A field robot's control box, about 4 kg, hangs by its lugs under two short cross bars, and this is one of them (40 a year). Each bar fits between two upright 20 mm square stubs of stainless tube that stand 180 mm apart face to face, and is welded to them. From the middle of the bar, the lug's two M5 screws come up from below at 60 mm to either side; the lug must lie flat, nobody can reach above the bar with a spanner, and bumps of 5 g put about 50 N on each screw.

With 50 N at 30 mm from each end the bar sees only 1.5 N·m, which is 2 MPa in a 20 x 20 x 2 mm tube. Strength therefore does not choose the section. I take this tube because it matches the stubs face for face, and 304 because it welds to them without a change of metal.

The screws do decide something. A 2 mm wall holds only two and a half turns of M5, and a loose nut inside a closed tube can't be held. So the lower wall has two 7 mm holes, 120 apart, for blind rivet nuts. Each is countersunk to 8.4 mm so that the nut's head sits flush and the lug lies flat. The bar is sawn to 180 mm, drilled in a jig, and passivated after welding.

The model, in CadQuery:

```python
"""Cradle bar, drawn upside down about its middle: the wall with the nut holes, at +z here, is the lower one on the robot."""

import cadquery as cq

RAIL, RAIL_WALL = 20, 2  # square tube
BAY = 180  # clear width between the two stubs
CRADLE_X = 60
RIVET_NUT = {4: (6, 7.2, 10.5), 5: (7, 8.4, 12)}  # countersunk: body, head and length
SIDES = (-1, 1)


def rounded_bar(size, radius):
    bar = cq.Workplane("YZ").rect(size, size).extrude(BAY / 2, both=True)
    return bar.edges("|X").fillet(radius)


corner_radius = RAIL_WALL + 0.5
tube = rounded_bar(RAIL, corner_radius).cut(rounded_bar(RAIL - 2 * RAIL_WALL, corner_radius - RAIL_WALL))

# For flush rivet nuts in one wall of the tube.
body, head = RIVET_NUT[5][:2]
result = (
    tube.faces(">Z")
    .workplane(origin=(0, 0, RAIL / 2))
    .pushPoints([(s * CRADLE_X, 0) for s in SIDES])
    .cskHole(body, head, 90, depth=RAIL_WALL + 1)
)
```
